Each drive wheel of a 125 kg robot is sprung, and this part carries the left one. Datum: the pivot shaft's axis; u ahead, v up, x outward from the robot's middle.

- Shaft: 20 mm, free from x = 123 to 158.5. Two flanged bushes run on it, 23 mm outside, 16.5 long with a 1.5 mm flange.
- Wheel axle at u = -115, v = 31: 20 mm with flats 17 apart, lying level, from x = 127 to 158. A steel cap under it has two 9 mm holes 40 apart.
- Damper eye at u = -115, v = 77: 12 wide, 18 across, from x = 138 to 150, on a shoulder screw with an M6 thread. Its spring seat starts 20 mm above the eye.
- Swing: 8 degrees up, 11 down. A 12 mm rubber tip at u = -160, v = 112 ends the rise.
- Floor of the robot: its underside lies at v = 31, ahead of u = -3. The arm passes under it to the shaft.
- Wheel torque 18 N m. Load under the tyre, whose middle is at x = 205: 380 N when driving, 1.2 kN when standing with the damper locked.
- Outdoors, in spray. 24 a year.

The shaft leaves 35.5 mm. Two flanges and 0.25 mm of play at each end leave 32 mm, so that is the thickness. It lets two bushes sit 17 mm apart. The tyre runs 61 mm outboard of the damper, so 380 N twists the arm with 23 N m, or 1.4 kN on each bush: 4.5 MPa. Standing, 1.2 kN makes that 14 MPa.

I mill it from 6061-T6 plate; at 24 a year a casting tool would not pay. From the pivot the arm rises into a tower round the axle, and its end runs on under the rubber tip.

The axle enters a 20.2 mm slot from below. The face round the slot stops 1.5 mm above the axle's lower flat, so the cap bears on the flat alone. Two M8 threads, 18 mm deep, take its screws. At 25 N m they clamp with about 31 kN, and the flat stays fully pressed up to 55 N m, three times the motor's peak.

A recess open at the top takes the damper's eye and leaves a 13 mm ear for its M6 thread.

The model, in CadQuery:

```python
"""Left swing arm, drawn in u and v about the pivot. z runs outward from its inner face, which lies at x = 124.75."""

import cadquery as cq

SHEET = 3.04
WHEEL_D = 200
AXLE_D = 20
AXLE_FLATS = 17
AXLE_Z = WHEEL_D / 2
CASTOR_H = 100
SIDE_X = 117
SIDE_OUT = SIDE_X + SHEET
PIVOT_Y = 115
PIVOT_L = 317
SUPPORT_RISE = 31
PIVOT_Z = CASTOR_H - SUPPORT_RISE
ARM_W = 32
ARM_R = 20
ARM_PLAY = 0.25
BUSH_D = 23
BUSH_T = 1.5
ARM_X = PIVOT_L / 2 - ARM_PLAY - BUSH_T - ARM_W
ARM_AXLE = (-PIVOT_Y, AXLE_Z - PIVOT_Z)  # in the arm's own plane
ARM_TOP, ARM_END = 88, -186
CAP_HOLES = 40
CAP_GAP = 1.5
EYE_LOW_Z = 146
EYE_W = 12
RECESS_R = 13
DAMPER_BOSS = (26, 18)
DAMPER_X = SIDE_OUT + DAMPER_BOSS[1] + EYE_W / 2
ARM_EYE, ARM_EAR, CAP_THREAD = (ARM_AXLE[0], EYE_LOW_Z - PIVOT_Z), DAMPER_X - EYE_W / 2 - ARM_X, 18


def arm_blank():
    """About the pivot: it rises from under the floor to a tower round the axle, whose end meets the buffer."""
    u, v = ARM_AXLE
    pad = v - AXLE_FLATS / 2 + CAP_GAP
    # (u, v, corner radius)
    points = [
        (ARM_R, -ARM_R, ARM_R - 1),
        (ARM_R, ARM_R, ARM_R - 1),
        (-30, ARM_R, 20),
        (u + 30, ARM_TOP, 10),
        (ARM_END, ARM_TOP, 2),
        (ARM_END, ARM_TOP - 18, 10),
        (u - 36, pad, 5),
        (u + 38, pad, 10),
        (-14, -ARM_R, 20),
    ]
    blank = cq.Workplane("XY").polyline([p[:2] for p in points]).close().extrude(ARM_W)
    for x, y, r in points:
        blank = blank.edges(cq.selectors.NearestToPointSelector((x, y, ARM_W / 2))).fillet(r)
    return blank


def make_left_swing_arm():
    u, v = ARM_AXLE
    arm = arm_blank().pushPoints([(0, 0)]).circle(BUSH_D / 2).cutThruAll()
    arm = (
        arm.edges("%CIRCLE")
        .filter(lambda e: abs(e.radius() - BUSH_D / 2) < 0.01)
        .chamfer(0.5)
    )
    arm = arm.pushPoints([ARM_EYE]).circle(6 / 2).cutThruAll()

    # room for the damper's eye
    recess = (
        cq.Workplane("XY", origin=(u, ARM_EYE[1] + RECESS_R, ARM_EAR))
        .slot2D(4 * RECESS_R, 2 * RECESS_R, 90)
        .extrude(ARM_W)
    )
    axle_slot = (
        cq.Workplane("XY", origin=(u - AXLE_D / 2 - 0.1, v - AXLE_D, 0))
        .box(AXLE_D + 0.2, AXLE_D + AXLE_FLATS / 2, ARM_W, centered=False)
    )
    arm = arm.cut(recess).cut(axle_slot)

    return (
        arm.copyWorkplane(cq.Workplane("XZ", origin=(u, v - AXLE_FLATS / 2 + CAP_GAP, ARM_W / 2)))
        .rarray(CAP_HOLES, 1, 2, 1)
        .hole(2 * 4, CAP_THREAD)
        .rarray(CAP_HOLES, 1, 2, 1)
        .hole(2 * 3.4, CAP_THREAD + 4)
    )


result = make_left_swing_arm()
```
